- Function: one of three identical flat springs, stacked, that carry torque between two hubs of a shaft coupling while letting them tilt.
- Fixings: four posts of 3.95 mm diameter, every 90° on a 25 mm circle about the centre. Rings up to 6 mm diameter squeeze the stack round each post.
- Posts 1 and 3 belong to one hub, 2 and 4 to the other. At peak torque each post loads the stack with 100 N along the circle, in either direction.
- Motion: 0.8° of tilt once a turn at 6,000 rpm, plus ±0.15 mm between the two pairs of posts along the axis. The stack may resist that end movement with 15 N at most.
- A 12 mm shaft may reach through the centre and needs 1 mm free all round.
- Oil mist, 80 °C.
- The largest press available gives 100 kN.
- Yearly need: 30,000.

The leaf must be stiff in its plane and soft across it, so it is a thin square ring: 0.2 mm of spring-hard 301, with its corners at the posts. Each side is 4.8 mm wide at the narrowest and about 12 mm long between the rings. As a beam it gives 4.3 N/mm, so three leaves push back with about 8 N at 0.15 mm, or 9 N as the sides widen toward the corners.

A pushed side carries 24 N and buckles at about 170 N. Fatigue under tilt remains to be tested.

The 14.5 mm centre hole clears the shaft by 1.25 mm. Corners of 3.2 mm radius are concentric with the 4.1 mm post holes and reach 0.2 mm beyond the rings.

At 30,000 a year a compound die pays. It cuts the outline and all five holes in one stroke, so their positions don't depend on feeding the strip. The cut is 188 mm long and needs about 41 kN. Tumbling takes off the burr.

The model, in CadQuery:

```python
"""Leaf."""

from math import sqrt
import cadquery as cq

BOLT_R = 12.5
LEAF_T = 0.2
LEAF_CORNER_R = 3.2
LEAF_BORE = 14.5
LEAF_HOLE_D = 4.1
LEAF_SIDE = BOLT_R * sqrt(2) + 2 * LEAF_CORNER_R

leaf = (
    cq.Workplane("XY")
    .box(LEAF_SIDE, LEAF_SIDE, LEAF_T, centered=(True, True, False))
    .edges("|Z")
    .fillet(LEAF_CORNER_R)
    .faces(">Z")
    .workplane(origin=(0, 0, LEAF_T))
    .hole(LEAF_BORE)
    .polarArray(BOLT_R, 45, 360, 4)
    .hole(LEAF_HOLE_D)
)

result = leaf
```
